This member spans the rear of a small field robot and carries two things that stand against its underside: a 40 mm square post with the bearing of the side arm, centred 130 mm left of the machine's middle, and a 30 mm wide outrigger to the caster, 55 mm left.

Its ends meet two upright plates whose inner faces are 334 mm apart. The underside must lie 63 mm below the deck's top; the deck's own underside is 4 mm below it. Fore and aft there is room for 44 mm ahead of the post's centre and 54 mm behind.

Worst case is the arm hitting a fence post: 1.6 kN rearward, which arrives at the 40 mm post with 664 N·m about the vertical and 190 N·m of twist. Outdoor use, 10 a year.

Bending about the vertical and twist arrive together, and a closed square section handles both. I choose 40 x 40 x 2 mm tube in S235. It matches the width of the post beneath it, so the walls line up, and it leaves 19 mm below the deck.

With the ends taken as hinged, the bending moment reaches about 540 N·m beside the post. The section modulus, with the corners rounded, is 3,570 mm³, so that is some 151 MPa. The twist adds 190,000 / (2 x 38² x 2) = 33 MPa of shear. Together that is about 161 MPa, under the 235 MPa yield.

The piece is sawn square to 334 mm and has no holes, so nothing weakens it where the post stands. It is welded into the frame and powder-coated with it.

CAD program (build123d, mm):

```python
"""Cross tube. The origin is the middle of the tube's axis, 43 mm below the deck's top; x runs across the machine, z up."""

from build123d import *

CHASSIS_T = 4
CHASSIS_X = 177
END_PLATE_T = 6
FRAME_TUBE = 40
TUBE_WALL = 2
CROSS_X = CHASSIS_X - CHASSIS_T - END_PLATE_T
CUT = Mode.SUBTRACT


def tube_section(plane, w, h, wall):
    with BuildSketch(plane) as sketch:
        RectangleRounded(w, h, wall + 0.5)
        RectangleRounded(w - 2 * wall, h - 2 * wall, 0.5, mode=CUT)
    return sketch.sketch


with BuildPart() as tube:
    extrude(tube_section(Plane.YZ, FRAME_TUBE, FRAME_TUBE, TUBE_WALL), CROSS_X, both=True)

result = tube.part
```
